- A cover that leads the eye from a robot's wide base up to its narrow skirt, and hides the column's foot.
- Datum: column axis x = y = 0, floor z = 0.
- Base: a metal deck 345.8 mm wide (x) and 438 mm long, top at z 255. M4 threads in its two long sides at y ±120, z 241.
- Column braces stand on the deck, out to 71 mm from the axis and up to z 311.
- Skirt: an oval hem, 182 x 130 mm, begins at z 453. The top edge should meet it closely.
- An oval rib, 174 x 122 mm, stays on the column at z 450. For service the cover must lift up past it.
- A scanner looks out below z 201; leave that free.
- Knocks from feet and bags, wiping with mild cleaner; no steady load.
- Production: 20 a year, with very little money for tools.

The shape is large, thin and open at both ends, with no undercut, which is what sheet forming does cheaply. ABS is drawn over one raised tool, trimmed at rim and top, drilled in a jig and painted. At 20 a year a mould would never pay.

The rim is 355 x 447 mm and starts at z 233, clear of the scanner. It leans in 1.4 mm over its 27 mm height, so that it leaves the tool. Above a rounded knee, four hollow faces sweep up to about 184 x 132 mm at z 452.5, close to the skirt's hem and still wide enough to pass the rib.

Creases of 7 mm radius between the faces stiffen the 2.4 mm wall and give the cover its character. Four M4 screws hold it at the sides. The gap of about 2 mm to the deck leaves room for rubber washers, which take up draft and forming scatter.

The part in CadQuery (millimetres):

```python
"""Plinth."""

import math
import cadquery as cq

CLEAR = {2: 2.4, 2.5: 2.8, 2.9: 3.2, 3: 3.4, 4: 4.5, 5: 5.5, 8: 9}
PLINTH_WALL, PLINTH_CREASE, PLINTH_KNEE = 2.4, 7, 8
PLINTH_RIM = [(233, 177.4, 223.6, 0.1, 0.1), (260, 176, 222.2, 0.1, 0.1)]  # drafted
PLINTH_FLARE = [PLINTH_RIM[1], (300, 149, 164, 0.4, 3), (340, 126, 117, 1, 9), (380, 107, 80, 2, 18), (420, 94, 51, 4, 28), (452.5, 86, 27, 6, 39)]
PLINTH_SCREW_Y, PLINTH_SCREW_Z = (-120, 120), 241


def eased(rows, count):
    """Rows at even steps, on curves that pass through the given ones and never overshoot them."""
    steps = [math.hypot(b[0] - a[0], max(abs(v - u) for u, v in zip(a[1:], b[1:]))) for a, b in zip(rows, rows[1:])]
    rates = [[(v - u) / h for u, v in zip(a, b)] for a, b, h in zip(rows, rows[1:], steps)]
    slopes = [rates[0], *([2 * p * q / (p + q) if p * q > 0 else 0 for p, q in zip(a, b)] for a, b in zip(rates, rates[1:])), rates[-1]]
    out = []
    for i in range(count):
        s, k = i * sum(steps) / (count - 1), 0
        while k < len(steps) - 1 and s > steps[k]:
            s, k = s - steps[k], k + 1
        t, h = s / steps[k], steps[k]
        out.append([(1 + 2 * t) * (1 - t) ** 2 * a + t * (1 - t) ** 2 * h * p + t * t * (3 - 2 * t) * b + t * t * (t - 1) * h * q
                    for a, b, p, q in zip(rows[k], rows[k + 1], slopes[k], slopes[k + 1])])
    return out


def plinth_section(z, x, y, side, front, crease):
    """Four shallow arcs with rounded creases between them."""
    outline = (
        cq.Workplane("XY", origin=(0, 0, z))
        .moveTo(x, -y)
        .threePointArc((x + side, 0), (x, y))
        .threePointArc((0, y + front), (-x, y))
        .threePointArc((-x - side, 0), (-x, -y))
        .threePointArc((0, -y - front), (x, -y))
        .close()
    )
    face = cq.Face.makeFromWires(outline.val())
    return face.fillet2D(crease, face.Vertices()).outerWire()


def plinth_body(wall=0.0, past=0.0):
    """The upright rim, a rounded knee and the hollow flare. With a wall: the room inside, which runs past both ends."""
    def mix(a, b, z):
        return [u + (v - u) * (z - a[0]) / (b[0] - a[0]) for u, v in zip(a, b)]

    def inward(row, a, b):
        z, x, y, side, front = row
        dx, dy, d_side, d_front = ((v - u) / (b[0] - a[0]) for u, v in zip(a[1:], b[1:]))
        p, q = 2 * math.atan(side / y), 2 * math.atan(front / x)  # how far the arcs have turned at the crease
        at_side, at_front, mid_side, mid_front = (wall * math.hypot(1, slope) for slope in (dx * math.cos(p) + dy * math.sin(p), dx * math.sin(q) + dy * math.cos(q), dx + d_side, dy + d_front))
        in_x, in_y = (at_side * math.cos(q) - at_front * math.sin(p)) / math.cos(p + q), (at_front * math.cos(p) - at_side * math.sin(q)) / math.cos(p + q)
        return [z, x - in_x, y - in_y, max(side + in_x - mid_side, 0.1), max(front + in_y - mid_front, 0.1)]

    outer = eased(PLINTH_FLARE, 14)
    flare = [inward(row, outer[max(k - 1, 0)], outer[min(k + 1, len(outer) - 1)]) for k, row in enumerate(outer)]
    rim = [inward(row, *PLINTH_RIM) for row in PLINTH_RIM]
    knee = PLINTH_RIM[1][0] - wall / 2
    start, corner, end = mix(*rim, knee - PLINTH_KNEE), mix(*rim, knee), mix(*flare[:2], knee + 0.7 * PLINTH_KNEE)
    bend = [[(1 - t) ** 2 * a + 2 * t * (1 - t) * b + t * t * c for a, b, c in zip(start, corner, end)] for t in (0, 0.25, 0.5, 0.75, 1)]
    runs = [[mix(*rim, rim[0][0] - past), start], bend, [end, *flare[1:]]]
    if past:
        runs.append([flare[-1], mix(*flare[-2:], flare[-1][0] + past)])
    lofts = [cq.Solid.makeLoft([plinth_section(*row, PLINTH_CREASE - wall) for row in run]) for run in runs]
    return cq.Workplane("XY").newObject(lofts).combine()


def make_plinth():
    screws = (
        cq.Workplane("YZ", origin=(0, 0, PLINTH_SCREW_Z))
        .pushPoints([(y, 0) for y in PLINTH_SCREW_Y])
        .circle(CLEAR[4] / 2)
        .extrude(200, both=True)
    )
    return plinth_body().cut(plinth_body(PLINTH_WALL, 2)).cut(screws)


result = make_plinth()
```
